- Joins a demonstration hand to its forearm and lets it turn 90° each way.
- Datum: the forearm's end face, z = 0, hand upward, palm side −Y; mm.
- Forearm: 24.5 bore through a 6 wall, end about 43 across. A groove in its face, radius 13.3 to 16.5, 2.5 deep, spans 198° centred on +Y.
- Below the wall: a wave washer 1.2 high, then a plate with a recess 24.5 across and 1 deep.
- Palm: base at z = 22, about 33 across, with a spigot 26 across and 1.5 long, flatted 11 from the axis on the −Y side.
- Three M3 screws on an 8.3 radius, at 90°, 210° and 330°, clamp plate, collar and palm together.
- Four 2.5 mm tubes pass up the middle, 2.5 off the axis.
- 10 a year; light parts wanted.

The screws squeeze this part from end to end, so it needs solid columns, while the rest can be air. Sintered PA12 gives that in one piece without a tool.

Outside, a cone runs from 37 mm to 32.4 mm, with twenty shallow grooves. Below it a 24 mm spigot, 8.2 mm long, passes through the wall and washer and sits in the plate's recess.

Inside, walls of 1.5 to 2.1 mm, measured behind the grooves, surround a hollow; its floor is 2.2 mm thick in the spigot and 3 mm in the foot. Three 6.4 mm pillars carry the screws, and a tube with a 9 mm bore takes the four liners, which need 7.5 mm. The hollow is open at the top, inside the palm's seat, so that the powder can be emptied.

The flatted recess for the palm has 0.25 mm of play all round, and lets the hand go on one way only. A peg under the foot, 18° wide and 2 mm high, runs in the forearm's groove: 198° less 18° leaves 90° each way.

The part in CadQuery (millimetres):

```python
"""Wrist collar."""

import cadquery as cq
from math import cos, radians, sin, sqrt

COLLAR_L = 22
COLLAR_FOOT_D, COLLAR_TOP_D = 37, 32.4
GROOVES, GROOVE_W, GROOVE_DEPTH = 20, 1.1, 1.2
SPIGOT_D, CORD_BORE, WRIST_PLAY, COLLAR_WALL, COLLAR_PILLAR_D = 24, 9, 0.5, 1.8, 6.4
REGISTER_D, REGISTER_H, REGISTER_FLAT = 26, 1.5, 11
WRIST_SCREWS = 3
WRIST_SCREW_R = 8.3
END_WALL = 6
WAVE_GAP = 1.2
PLATE_RECESS = 1
WRIST_STOP = (13.6, 16.2, 2, 9)  # the peg's radii, height and half angle


def polar(radius, angle):
    return radius * cos(radians(angle)), radius * sin(radians(angle))


def sector(inner, outer, start, end):
    middle = (start + end) / 2
    return (
        cq.Workplane("XY")
        .moveTo(*polar(inner, start))
        .lineTo(*polar(outer, start))
        .threePointArc(polar(outer, middle), polar(outer, end))
        .lineTo(*polar(inner, end))
        .threePointArc(polar(inner, middle), polar(inner, start))
        .close()
    )


def register(z, play=0):
    """The flatted spigot that centres and clocks the palm on the collar"""
    radius, flat = REGISTER_D / 2 + play, REGISTER_FLAT + play
    half = sqrt(radius**2 - flat**2)
    return (
        cq.Workplane("XY", origin=(0, 0, z))
        .moveTo(-half, -flat)
        .threePointArc((0, radius), (half, -flat))
        .close()
    )


WRIST_SCREW_PLACES = [polar(WRIST_SCREW_R, 90 + 360 * i / WRIST_SCREWS) for i in range(WRIST_SCREWS)]


def collar_room():
    """The hollow of the collar, round the cord tube and three screw pillars; the powder leaves at the top"""
    tube, spigot, floor = CORD_BORE / 2 + 1.5, SPIGOT_D / 2 - COLLAR_WALL, -END_WALL
    foot, top = (diameter / 2 - GROOVE_DEPTH - COLLAR_WALL for diameter in (COLLAR_FOOT_D, COLLAR_TOP_D))
    mouth, roof = REGISTER_FLAT - 0.4, COLLAR_L - REGISTER_H - COLLAR_WALL
    room = (
        cq.Workplane("XZ")
        .polyline([(tube, floor), (spigot, floor), (spigot, 3), (foot, 3), (top, roof), (mouth, roof), (mouth, COLLAR_L), (tube, COLLAR_L)])
        .close()
        .revolve(360, (0, 0, 0), (0, 1, 0))
        .edges("%CIRCLE")
        .filter(lambda e: e.radius() > SPIGOT_D / 2)
        .fillet(1)
    )
    pillars = (
        cq.Workplane("XY")
        .pushPoints(WRIST_SCREW_PLACES)
        .circle(COLLAR_PILLAR_D / 2)
        .extrude(2 * COLLAR_L, both=True)
    )
    return room.cut(pillars)


foot, top = COLLAR_FOOT_D / 2, COLLAR_TOP_D / 2
collar = cq.Workplane(obj=cq.Solid.makeCone(foot, top, COLLAR_L)).edges("%CIRCLE").chamfer(0.5)
spigot = (
    cq.Workplane("XY")
    .circle(SPIGOT_D / 2)
    .extrude(-(END_WALL + WAVE_GAP + PLATE_RECESS))
    .faces("<Z")
    .edges()
    .chamfer(0.4)
)
collar = collar.union(spigot)

groove = (
    cq.Workplane("XZ")
    .polyline([(foot - GROOVE_DEPTH, 0), (foot + 1, 0), (top + 1, COLLAR_L), (top - GROOVE_DEPTH, COLLAR_L)])
    .close()
    .extrude(GROOVE_W / 2, both=True)
)
for i in range(GROOVES):
    collar = collar.cut(groove.rotate((0, 0, 0), (0, 0, 1), 360 * (i + 0.5) / GROOVES))

collar = collar.cut(register(COLLAR_L, WRIST_PLAY / 2).extrude(-REGISTER_H))
inner, outer, height, half = WRIST_STOP
collar = collar.union(sector(inner, outer, 90 - half, 90 + half).extrude(-height))

cord_bore = cq.Workplane("XY").circle(CORD_BORE / 2).extrude(2 * COLLAR_L, both=True)
screw_holes = cq.Workplane("XY").pushPoints(WRIST_SCREW_PLACES).circle(3.4 / 2).extrude(2 * COLLAR_L, both=True)
collar = collar.cut(cord_bore).cut(screw_holes).cut(collar_room())

result = collar
```
